A research robot carries two identical equipment decks, one above the other; 6,000 are needed a year. From the robot's vertical axis, with y aft, each deck rests on 12 mm posts at (±133, ±60) with M4 threads. The lower deck also carries a depth camera on two such posts at (±98, 104), looking forward.

The upper one must bear 49 N at its middle. Users bolt on their own electronics with M4 screws on a 20 mm pitch. The front bumper, at radius 176.5 mm, moves back 4 mm when hit, and it has to reach a wall before the deck does. Mass and cost should be low, and bare circuits may lie on the surface.

Bare circuits call for an insulator, and a flat outline with many holes suits laser cutting, which needs no mould. I use 6 mm acrylic.

With 49 N midway between posts 266 mm apart, the moment is 3,260 N·mm. Taking only the 120 mm strip between the posts, less six holes, the stress is 3,260 / (93 × 6² / 6) = 5.8 MPa, before concentration at the holes.

The rear edge is an arc of 170 mm radius, and the whole plate stays within that circle, inside the bumper even at full stroke. The front ends straight at y = −116. Corners are rounded.

A grid of seven by nine holes is centred 30 mm aft. All holes are 4.5 mm, clear for M4, and one pattern serves both decks. There are two spare holes at (±98, −97). The tightest place is at the front posts, where 4.1 mm of acrylic remains outside the hole.

The model, in FreeCAD:

```python
"""Upper plate."""

import FreeCAD as App
import Part
from FreeCAD import Vector
from math import hypot

PLATE_T, PLATE_HOLE = 6, 4.5
PLATE_CORNERS = [(110, -116, 14), (178, 10, 60), (80, 180, 0)]  # x, y and radius of one half
PLATE_R, PLATE_BLEND = 170, 40  # the long end is an arc about the robot's axis, which stays inside the bumper at its full stroke
SIDE_POSTS = [(133, -60), (133, 60)]
CAMERA_POSTS = [(98, 104)]
SPARE_HOLES = [(98, -97)]
GRID_PITCH, GRID, GRID_Y = 20, (7, 9), 30  # holes for the user's own fittings: columns and rows, and how far their middle lies toward a plate's long end


def both(points):
    """Points of the left side, followed by their twins on the right."""
    return [*points, *((-p[0], *p[1:]) for p in points)]


def symmetric(half):
    """A closed outline from its left half."""
    return [*half, *((-p[0], *p[1:]) for p in reversed(half))]


def plan(points, height):
    """A polygonal plate; a point's third number rounds its corner."""
    corners = [Vector(x, y, 0) for x, y, r in points]
    plate = Part.Face(Part.makePolygon(corners + corners[:1])).extrude(Vector(0, 0, height))
    for x, y, r in points:
        if r:
            edges = [e for e in plate.Edges if hypot(e.CenterOfMass.x - x, e.CenterOfMass.y - y) < 0.001]
            plate = plate.makeFillet(r, edges)
    return plate


holes = both(SIDE_POSTS + CAMERA_POSTS + SPARE_HOLES)
columns, rows = GRID
for i in range(columns):
    for j in range(rows):
        holes.append(((i - (columns - 1) / 2) * GRID_PITCH, GRID_Y + (j - (rows - 1) / 2) * GRID_PITCH))

plate = plan(symmetric(PLATE_CORNERS), PLATE_T)
plate = plate.common(Part.makeCylinder(PLATE_R, PLATE_T)).Solids[0]
ends = [e for e in plate.Edges if abs(hypot(e.CenterOfMass.x, e.CenterOfMass.y) - PLATE_R) < 0.001]
plate = plate.makeFillet(PLATE_BLEND, ends)

result = plate.cut([Part.makeCylinder(PLATE_HOLE / 2, PLATE_T + 2, Vector(x, y, -1)) for x, y in holes])
Part.show(result)
```
